Job: connect a derailleur's cage plate to its shaft, hold one end of the cage's torsion spring and carry the cage's stop screw. Datum: shaft axis and the plate's outboard face; z outboard, mm.

- Plate: 2.5 thick, 3.55 holes at radius 8.54, 7.6° and 187.6°, the first 0.5 longer along the line of the two. A 4.4 hole at radius 18.7, 250° takes the stop screw's tip, and a 2.7 hole at radius 11, 146° the spring's leg. An M4 screw pulls the plate to the shaft.
- Shaft: hexagon 7 across flats, z 0.4 to 8.15, then an 8.94 shoulder.
- Spring: square wire 1.8, mean diameter 21.2, 11 turns, starting at z 1.85; wound up to 289°. Its leg runs through to the plate at radius 11, 146°.
- Housing face at z 8.3, with a foam seal 24.5 x 27 between, squeezed to 2.
- Stop screw M4x10 at radius 18.7, 250°; its head must meet a rib at z 8.3 to 12.8.

Spring and chain damping together put 4.7 N m into the plate. Greased inside, muddy outside; 100,000 yearly.

So many seats at different heights are cheapest cast, so the cap is die-cast A380 with its flat back on the parting line.

Two pegs, 3.5 mm across and 2.2 mm high, are cast on the back. They set the plate and drive it: 4.7 N m over 17.1 mm is 275 N each, or 36 MPa on the plate's holes.

The hexagon is cored small with draft, then broached parallel to 6.96 mm, a press fit on the 7 mm shaft over 7.75 mm.

Wound 289 degrees, the spring shrinks to 21.2 x 11 / 11.8 = 19.8 mm mean, 18 mm inside. The hub's foot is 17 mm across, so the end turn can lean on it without binding. A drafted slot lets the leg through the 1.7 mm floor.

An outer step at z 6.3 seats the seal at its 2 mm. The lug gives the stop screw 8 mm of thread, and the tip goes on 2 mm into the plate.

The part in FreeCAD (millimetres):

```python
"""Spring cap. The origin is on the shaft's axis, z outboard; the plate's outboard face lies at z = -5."""

from math import acos, atan2, cos, degrees, hypot, radians, sin, tan
import FreeCAD as App
import Part
from FreeCAD import Vector

ROLL = 13
DRAFT = 1.5
M4 = 4
BARREL_BACK = 3.3
CHAMBER_R = 12.3
SHAFT_AF = 7
SHAFT_GRIP = 0.04
COIL_R = 10.6
COIL_WIRE = 1.8
LEG_R = 3
LEG_ANGLE = 130
ARBOR_R, ARBOR_H = 8.5, 2.6  # the hub's foot, on which the spring's end turn bears
CAP_R, CAP_TOP, CAP_FLOOR, CAP_HUB, CAP_HUB_R = 14.8, 3, -3.3, 3.15, 6
CAP_PEGS, CAP_PEG_D, CAP_PEG_H = ((8, 3), (-8, -3)), 3.5, 2.2  # they set and drive the outer plate
SEAL = (24.5, 27)
SEAL_SQUEEZED = 2
STOP_R = 18.7
STOP_ANGLE = 250
PLATE_FACE = -5

Z_AXIS = Vector(0, 0, 1)


def turned(corners, angle):
    """Corners turned about the origin."""
    c, s = cos(radians(angle)), sin(radians(angle))
    return [(x * c - y * s, x * s + y * c) for x, y in corners]


def joined(arcs, z, inset=0):
    """A closed wire from arcs (x, y, radius, first angle, last angle) and the straight sides between them."""
    points = [
        [Vector(x + (r - inset) * cos(radians(t)), y + (r - inset) * sin(radians(t)), z) for t in (a, (a + b) / 2, b)]
        for x, y, r, a, b in arcs
    ]
    edges = []
    last = points[-1][2]
    for start, middle, end in points:
        edges.append(Part.LineSegment(last, start).toShape())
        edges.append(Part.Arc(start, middle, end).toShape())
        last = end
    return Part.Wire(edges)


def outline(corners, round_end, z, inset=0):
    """A wire from rounded corners, which run anticlockwise; tangents to a circle about the origin close them."""
    (x0, y0, _), (x1, y1, _) = corners[0], corners[-1]
    first = degrees(atan2(y0, x0) - acos(round_end / hypot(x0, y0)))
    last = degrees(atan2(y1, x1) + acos(round_end / hypot(x1, y1)))
    # directions in which the straight sides face
    sides = [degrees(atan2(q[1] - p[1], q[0] - p[0])) - 90 for p, q in zip(corners, corners[1:])]
    sides = [first, *sides, last]

    arcs = []
    for (x, y, radius), a, b in zip(corners, sides, sides[1:]):
        r = radius if b > a else -radius  # negative in a hollow corner
        reach, middle = r / cos(radians(b - a) / 2), radians(a + b) / 2
        arcs.append((x - reach * cos(middle), y - reach * sin(middle), r, a, b))
    arcs.append((0, 0, round_end, last, first + 360))
    return joined(arcs, z, inset)


def lathed(corners):
    """A profile (radius, z) revolved about z."""
    profile = Part.makePolygon([Vector(r, 0, z) for r, z in corners + corners[:1]])
    return Part.Face(profile).revolve(Vector(0, 0, 0), Z_AXIS, 360)


def edges_at(shape, z):
    """The edges that lie at one height."""
    return [e for e in shape.Edges if all(abs(v.Z - z) < 1e-5 for v in e.Vertexes)]


def slope(length, angle=DRAFT):
    return length * tan(radians(angle))


def leg_slot(mouth, floor, end, draft=0.5):
    """The seat of one leg of the cage spring, which slides in from the chamber's mouth and hooks over a rounded edge of its floor."""
    half = COIL_WIRE / 2 + 0.1
    near, far = LEG_R - half, LEG_R + half
    r = 0.3
    left, right = COIL_R - half + r, COIL_R + half - r
    arcs = [
        (right, far - r, r, 0, 90),
        (left, far - r, r, 90, 180),
        (left, r - near, r, 180, 270),
        (right, r - near, r, 270, 360),
    ]
    slot = Part.makeLoft([joined(arcs, end), joined(arcs, mouth, -slope(mouth - end, draft))], True, True)
    edge = Part.makeBox(4, near + 3 * far, 10, Vector(COIL_R - 2, -3 * far, floor - 10))
    edge = edge.makeFillet(LEG_R - half, [e for e in edges_at(edge, floor) if all(v.Y > near - 0.01 for v in e.Vertexes)])
    return slot.cut(edge).rotated(Vector(0, 0, 0), Z_AXIS, LEG_ANGLE)


def spring_cap_casting():
    lug = [(14.7, -4.6, 1.5), (STOP_R + 4.5, -4, 4), (STOP_R + 4.5, 3.2, 4.5)]
    seat, seal = BARREL_BACK - SEAL_SQUEEZED, SEAL[1] / 2 + 0.1
    body = Part.makeLoft(
        [outline(lug, CAP_R, PLATE_FACE), outline(lug, CAP_R, CAP_TOP, slope(CAP_TOP - PLATE_FACE))],
        True,
        True,
    )
    chamber = lathed([(0, CAP_FLOOR), (CHAMBER_R - 0.2, CAP_FLOOR), (CHAMBER_R - 0.1, seat), (seal, seat), (seal + 0.05, CAP_TOP), (0, CAP_TOP)])
    chamber = chamber.makeFillet(0.2, edges_at(chamber, CAP_FLOOR))
    arbor = lathed([(0, CAP_FLOOR), (ARBOR_R, CAP_FLOOR), (ARBOR_R - slope(ARBOR_H, 3), CAP_FLOOR + ARBOR_H),
                    (CAP_HUB_R + 0.1, CAP_FLOOR + ARBOR_H + 1), (CAP_HUB_R, CAP_HUB), (0, CAP_HUB)])
    arbor = arbor.makeFillet(0.8, edges_at(arbor, CAP_FLOOR + ARBOR_H + 1))
    arbor = arbor.makeFillet(0.5, edges_at(arbor, CAP_FLOOR + ARBOR_H))
    pegs = [
        Part.makeCone(CAP_PEG_D / 2, CAP_PEG_D / 2 - slope(CAP_PEG_H, 1), CAP_PEG_H, Vector(x, y, PLATE_FACE), Vector(0, 0, -1))
        for x, y in turned(CAP_PEGS, -ROLL)
    ]
    return (
        body.rotated(Vector(0, 0, 0), Z_AXIS, STOP_ANGLE)
        .cut(chamber)
        .fuse(arbor)
        .cut(leg_slot(seat, CAP_FLOOR, PLATE_FACE, DRAFT))
        .multiFuse(pegs)
    )


shaft_r = (SHAFT_AF - SHAFT_GRIP) / cos(radians(30)) / 2
hexagon = [Vector(shaft_r * cos(radians(60 * i)), shaft_r * sin(radians(60 * i)), PLATE_FACE) for i in range(6)]
shaft = Part.Face(Part.makePolygon(hexagon + hexagon[:1])).extrude(Vector(0, 0, CAP_HUB - PLATE_FACE))
stop = Part.makeCylinder(M4 / 2, CAP_HUB - PLATE_FACE, Vector(*turned([(STOP_R, 0)], STOP_ANGLE)[0], PLATE_FACE))

result = spring_cap_casting().cut(shaft).cut(stop)
Part.show(result)
```
